- Core for the coil of a constant-force strip spring that pushes staples forward in a magazine.
- Strip: 12.7 mm wide, 0.15 mm thick. The coil is 19 mm across outside and 17 mm inside, and lies loose on the magazine's floor.
- The coil rolls along the floor for 282 mm as the pusher moves, and turns against the pusher's tab with 7 N.
- Two runners of the pusher stand either side of the coil, with 23.5 mm between them.
- No axle is available; the part must keep the coil round and in the middle.
- Dry, with paper dust, no lubrication.
- 4,000 a year.

Without an axle, the runners are the only things that can locate the coil, so the roller is made almost as long as the gap between them: 22.5 mm in 23.5. It stands out about 5 mm on each side of the strip, and its ends touch the runners before the strip's edges can.

It is acetal, which slides dry on steel, and injection-moulded.

The outside is 17 mm in the middle, to fill the coil, and falls to 16.6 mm at the ends. That taper is the mould's draft, with the parting line at mid-length. A solid roller would sink and cool slowly, so both ends are hollow, with walls of 2 to 2.4 mm and a 2 mm web across the middle. The web keeps it round under the strip.

The part in CadQuery (millimetres):

```python
"""Roller."""

import cadquery as cq

CROWN = 32
WIRE_T = 0.9
LEG_X = CROWN / 2 - WIRE_T
RAIL_T, TRACK_T, BEND_R = 1, 0.8, 1
TRACK_X = LEG_X - 0.35
ROLLER_D = 17

HEEL_X = TRACK_X - TRACK_T - BEND_R - 0.2
ROLLER_L = 2 * (HEEL_X - RAIL_T) - 1

r, end = ROLLER_D / 2, ROLLER_L / 2

result = (
    cq.Workplane("XZ")
    .polyline([
        (0, 1), (r - 2.4, 1), (r - 2.2, end), (r - 0.2, end), (r, 0),
        (r - 0.2, -end), (r - 2.2, -end), (r - 2.4, -1), (0, -1),
    ])
    .close()
    .revolve(360, (0, 0, 0), (0, 1, 0))
)
```
